In a small flying toy a soft pouch battery, 27 x 20 mm and 7.7 g, lies flat under a circuit board. This part keeps it from rattling and from striking the board. Taking the battery's upper face as datum, the board's smooth underside is 3.5 mm above it. From one short end, the first 8.1 mm of the battery's length are taken up by its folded leads. In a fall the battery presses upward with about 6 N, and its pouch may swell a little with age. The part has to stay in place while the board is put on. Need: 100,000 a year.

The gap has to be filled softly, since a hard spacer would dent the pouch. I use adhesive-backed foam, 5 mm thick when free, which the board squeezes to 3.5 mm. That 30% keeps a steady hold on the battery and still leaves the foam room to give as the pouch swells.

At 17 x 18 mm the pad covers most of the face that the leads leave free. Its 17 mm run along the battery: starting 8.5 mm from the lead end, it stops 1.5 mm short of the other. The 6 N of a fall spread over 306 mm² to about 20 kPa. It is die-cut from strip, with 1.5 mm corner radii, and sticks to the battery before the board goes on.

CAD program (CadQuery, mm):

```python
"""Cell pad, drawn free. Its underside, z = 0, lies on the battery's upper face; the origin is the middle of the pad, not of the battery."""

import cadquery as cq

FOAM = (17, 18, 5)  # along the battery, across it, and thickness when free, which the board squeezes by 30%
FOAM_R = 1.5

pad = (
    cq.Workplane("XY")
    .box(*FOAM, centered=(True, True, False))
    .edges("|Z")
    .fillet(FOAM_R)
)

result = pad
```
